- A threaded port that lets a standard G1/2 fitting be screwed to a plate too thin to hold the thread.
- Four per furnace, 100 a year, in two places:
  - two upright on a 12.7 mm mild steel plate, over 16 mm holes, for treated cooling water at 2 bar;
  - two on a stainless box with 3 to 4.8 mm walls, over 20 mm holes, one on its side and one under its floor. Cooled ammonia gas and condensate pass there, so copper alloys are barred.
- Fittings: parallel G1/2 male threads, 12 to 13 mm long, sealed with PTFE paste. They are unscrewed for cleaning.
- Load: a float trap of 0.5 kg, hanging from the lower port.

One design has to serve water and ammonia, on mild and on stainless steel. S235 stands treated water, isn't a copper alloy and can be welded to both, with a suitable filler on the stainless box.

It is turned from 32 mm bar and tapped right through, so neither chips nor condensate collect at a blind end. The 32 mm outside leaves 5.5 mm of wall round the thread and covers the larger, 20 mm hole by 6 mm all round, enough to land on and weld. Pressure hardly matters: 0.2 × 10.5 / 5.5 = 0.4 MPa.

The height is 24 mm although the fittings reach in only 13 mm. The threads in use thus end 11 mm above the foot, away from the weld, whose heat can pull a thread out of round.

The thread's mouth is countersunk, and the outer edge has a 1 mm chamfer. Since paste seals the thread, the top face needs no fine finish.

CAD program (CadQuery, mm):

```python
"""Socket. Weld-on G1/2 port."""

import cadquery as cq

G12 = 20.955
THREAD_MOUTH = 0.3  # countersink of a tapped hole, beyond its major diameter
SOCKET_D = 32
SOCKET_H = 24


def turned(*profile):
    """A piece turned about z from (radius, z) points."""
    return cq.Workplane("XZ").polyline(profile).close().revolve(360, (0, 0, 0), (0, 1, 0))


def countersink(thread, z, inward):
    """Outline of a tapped hole's 118 degree countersink, from the face in."""
    return [(thread / 2 + THREAD_MOUTH, z), (thread / 2, z + 0.6 * inward * THREAD_MOUTH)]


outside = SOCKET_D
thread = G12
height = SOCKET_H

r = outside / 2

result = turned((thread / 2, 0), (r, 0), (r, height - 1), (r - 1, height), *countersink(thread, height, -1))
```
